Below two copper bars, this nut draws a sliding link tight and carries most of the current from one bar to the other. Datum: the middle of the gap, at the bars' underside; z is up.
- Bars: ends at x ±2.35, 6.6 mm wide; the left one has a slot 3.2 mm wide for the screw.
- Screw: M3 × 0.5 at x 0, from above, 0.7 Nm, 1,170 N.
- Current: 41 A, and 720 A for one second.
- When loosened it slides to x −8 and back, and must find its way under the right-hand bar again.
- Housing: a flat wall 3.55 mm behind the screw's axis and a neighbour's wall as far in front; a guide rib below at z −3.3; a stop at x 5.3. No spanner can reach it, so it mustn't turn.
- Half a million a year, in cabinets up to 100 °C.

It has to conduct and also hold a thread, which suits brass C260 better than copper or steel. Cold forming from wire, then trimming, piercing and tapping, is quick enough for this volume, though about a third of the brass is cut away as scrap; tin keeps the contact faces sound.

The nut is 3 mm thick, the most that sits easily above the guide rib. That gives one diameter of thread and 3.6 × 3 = 10.8 mm² beside the hole, or 67 A/mm² in a fault. Bending across the gap stays near 150 MPa: 585 N × 1.4 mm over 5.4 mm³.

The headed blank is round, 11.4 mm across, with a sloping edge above and below. Trimmed to 10.5 × 6.6 mm, it keeps those slopes at its ends, and they lead it under the right-hand bar. The flat top still bears on up to 2.5 mm of the right-hand bar and 2.2 mm of the slotted one. Its long straight sides lie 0.25 mm from the walls, which stop it turning.

The part in OpenSCAD (millimetres):

```openscad
// Link nut. Its foot is on z = 0 here, so the brief's datum, the bars' underside, is at z = 3.

$fn = 96;

BAR_W = 6.6;
M3 = 3;
LINK_L = 10.5;
NUT_T = 3;
NUT_CHAMFER = 1.2;
NUT_D = 11.4;  // before it is trimmed
NUT_FACES = [9.2, 9.7];  // its lower and upper face, whose chamfers lead it under the bar
NUT_SINK = 3.4;
NUT_ROUND = 1;
eps = 0.01;

module nut_outline() {
    x = LINK_L / 2;
    y = BAR_W / 2;
    c = NUT_CHAMFER;
    offset(r = NUT_ROUND) offset(delta = -NUT_ROUND)
        polygon([
            [x - c, -y], [x, c - y], [x, y - c], [x - c, y],
            [c - x, y], [-x, y - c], [-x, c - y], [c - x, -y]
        ]);
}

// Half section of the link nut as it is headed, from the foot of its bore round to the top.
module nut_section(bore) {
    r = NUT_D / 2;
    low = NUT_FACES[0] / 2;
    top = NUT_FACES[1] / 2;
    sink = NUT_SINK / 2;
    polygon([
        [bore / 2, 0], [low, 0], [r, r - low], [r, NUT_T - r + top],
        [top, NUT_T], [sink, NUT_T], [bore / 2, NUT_T - sink + bore / 2]
    ]);
}

module nut() {
    intersection() {
        rotate_extrude() nut_section(M3);
        translate([0, 0, -eps])
            linear_extrude(NUT_T + 2 * eps) nut_outline();
    }
}

nut();
```
